- The last pulley of a robot joint's drive. It turns the next link and carries the joint's encoder magnet.
- Datum: joint axis; z = 0 on the bearing's inner ring, 47.5 mm outside, which this part clamps. The outer ring stands still, its face also at z = 0, from radius 28.75 mm outward.
- Hub: spigot 39.96 mm, up to z = 1.9. Six M4 bolts on a 32 mm circle with heads bearing at z = 7.9; a 4 mm dowel on that circle, midway between two bolts and, at mid-travel, in line with the middle of the fixed tab; a 24 mm cable way.
- Belt: 3 mm pitch, 20 mm wide, from z = 4.9 to 24.9; 80 teeth for the ratio. Pull up to 830 N.
- Magnet: ring 50 × 65 × 2 mm, its top at z = 25.5.
- End stop: a fixed tab from radius 24.75 mm outward to a ring of 30 mm inner radius, up to z = 3.9. It spans 9° in one joint, which turns 342° between stops, and 69° in the other, which turns 282°.
- Dry. 600 a year.

Toothed 7075 bar already has the 80 grooves, so turning and a little milling finish the part. It is then anodised.

A neck of the ring's own 47.5 mm holds the teeth 4.5 mm off the bearing, above the fixed tab. A lug on that neck is the stop. In both joints the travel and the tab leave it 9°. It reaches to radius 29.4 mm and meets the tab over about 4.65 × 3.6 mm. At 32 N m that is 1,180 N, or 70 MPa, far below what 7075 bears. A run-in at full speed can still dent it.

A 50 mm dish sinks the bolt heads to z = 7.9 and takes out weight. Over the hub's recess 5.9 mm of web remains under the heads. The magnet drops into a seat 65.1 × 2 mm round the dish, clear of the bolts, so it never has to come off to reach them. About 4 mm of metal stays between that seat and the tooth roots.

CAD program (CadQuery, mm):

```python
"""Large output pulley. z = 0 is the face that clamps the bearing's inner ring."""

import math
import cadquery as cq

CLEAR = {2.5: 2.9, 3: 3.4, 4: 4.5, 5: 5.5}
LEAD_IN = 0.4
SPIGOT = 2
NECK = 4.5
PINCH = 0.1  # both rings of the bearing stand this proud of their seats, so that the narrowest bearing is still clamped
LUG_LIFT = 0.3
LUG_ROOM = 0.6
LUG_ROOT = 1.1


class WIDE_MAGNET:
    outside = 65


class LARGE:
    bore, width, inner_seat, lip, way, wall = 40, 10, 47.5, 3, 24, 10.5
    bolt, bolts, bolt_long, circle, dish, dowel = 4, 6, 35, 32, 50, 4
    magnet = WIDE_MAGNET
    ring_bore = 60


MAGNET_THICK = 2


class EV3:
    pitch, cord, deep, root, flank, tip, aside = 3, 0.381, 1.14, 0.85, 1.52, 0.25, 0.61


class HEAVY:
    belt, width = EV3, 20


BELT_ROOM = 0.5
JOINT_GAP = 4


class BASE:
    joint, train, teeth, lug, gap = LARGE, HEAVY, 80, 9, JOINT_GAP


def boss_top(link):
    return link.joint.lip + link.joint.width


def bearing_top(link):
    return boss_top(link) + PINCH


def pulley_high(link):
    return NECK + link.train.width + 2 * BELT_ROOM


def web_top(joint, gap):
    """Where the heads of the hub bolts bear: their tips stay half a millimetre inside the next link's wall."""
    return joint.bolt_long - gap - joint.wall + 0.5


def tip_radius(teeth, belt):
    return teeth * belt.pitch / (2 * math.pi) - belt.cord


def on_circle(diameter, count, start=0):
    return [(diameter / 2 * math.cos(a), diameter / 2 * math.sin(a)) for a in (math.radians(start + 360 * k / count) for k in range(count))]


def bolt_places(joint):
    return on_circle(joint.circle, joint.bolts, 180 / joint.bolts)


def dowel_place(joint):
    return -joint.circle / 2, 0


def sector(plane, inner, outer, angle):
    c, s = math.cos(math.radians(angle / 2)), math.sin(math.radians(angle / 2))
    return (
        plane.moveTo(inner * c, -inner * s)
        .lineTo(outer * c, -outer * s)
        .threePointArc((outer, 0), (outer * c, outer * s))
        .lineTo(inner * c, inner * s)
        .close()
    )


def turned(spot, angle):
    c, s = math.cos(math.radians(angle)), math.sin(math.radians(angle))
    return cq.Vector(spot.x * c - spot.y * s, spot.x * s + spot.y * c)


def toothed(plane, teeth, belt):
    """The section of GT pulley stock: each groove has a round root, two flared flanks and two rounded tips, all tangent."""
    tips = tip_radius(teeth, belt)
    root = cq.Vector(tips - belt.deep + belt.root, 0)
    flank = root + cq.Vector(math.sqrt((belt.flank - belt.root) ** 2 - belt.aside**2), -belt.aside)
    far, reach = tips - belt.tip, belt.flank + belt.tip
    corner = turned(flank.normalized() * far, math.degrees(math.acos((far**2 + flank.Length**2 - reach**2) / (2 * far * flank.Length))))
    side = [root + (root - flank).normalized() * belt.root, flank + (corner - flank).normalized() * belt.flank, corner.normalized() * tips]
    spots = [cq.Vector(spot.x, -spot.y) for spot in side[::-1]] + side
    spots.append(turned(spots[0], 360 / teeth))
    rim = plane.moveTo(spots[0].x, spots[0].y)
    for k in range(teeth):
        for end, radius in zip(spots[1:], (-belt.tip, belt.flank, belt.root, belt.flank, -belt.tip, -tips)):
            rim = rim.radiusArc(turned(end, 360 * k / teeth).toTuple()[:2], radius)
    return rim.close()


def turned_piece(*points):
    """A turned piece from its outline, as (radius, z)."""
    return cq.Workplane("XZ").polyline(points).close().revolve(360, (0, 0, 0), (0, 1, 0))


def tooth_lead_in(teeth, belt, z):
    """Takes the corners off the teeth at the end where the belt goes on."""
    tips = tip_radius(teeth, belt)
    return turned_piece((tips - LEAD_IN, z), (tips + LEAD_IN, z - 2 * LEAD_IN), (tips + LEAD_IN, z))


def lug_radius(joint):
    return joint.ring_bore / 2 - LUG_ROOM


def lugged_neck(link):
    """The pulley's neck with the lug that meets the stop tab."""
    plane, seat = cq.Workplane("XY", origin=(0, 0, LUG_LIFT)), link.joint.inner_seat / 2
    lug = sector(plane, link.joint.bore / 2, lug_radius(link.joint), link.lug).extrude(NECK - LUG_LIFT)
    return (
        plane.circle(seat)
        .extrude(NECK - LUG_LIFT)
        .union(lug)
        .edges("|Z")
        .filter(lambda e: e.Center().x > 0 and abs(math.hypot(e.Center().x, e.Center().y) - seat) < 0.01)
        .fillet(LUG_ROOT)
    )


link = BASE

joint, high, web = link.joint, pulley_high(link), web_top(link.joint, link.gap) - bearing_top(link)
bore, way, dish, magnet = joint.bore / 2, joint.way / 2, joint.dish / 2, (joint.magnet.outside + 0.1) / 2

# the spigot's bore, the way through, the dish and the magnet's seat
hollow = turned_piece(
    (0, 0), (bore + LEAD_IN, 0), (bore, LEAD_IN), (bore, SPIGOT),
    (way, SPIGOT), (way, web),
    (dish, web), (dish, high - MAGNET_THICK),
    (magnet, high - MAGNET_THICK), (magnet, high - LEAD_IN), (magnet + LEAD_IN, high), (0, high),
)
bolt_holes = cq.Workplane("XY").pushPoints(bolt_places(joint)).circle(CLEAR[joint.bolt] / 2).extrude(web)
dowel_hole = cq.Workplane("XY").pushPoints([dowel_place(joint)]).circle(joint.dowel / 2).extrude(web)

pulley = (
    toothed(cq.Workplane("XY", origin=(0, 0, NECK)), link.teeth, link.train.belt)
    .extrude(high - NECK)
    .cut(tooth_lead_in(link.teeth, link.train.belt, high))
    .union(cq.Workplane("XY").circle(joint.inner_seat / 2).extrude(NECK))
    .union(lugged_neck(link))
    .cut(hollow)
    .cut(bolt_holes)
    .cut(dowel_hole)
)

result = pulley
```
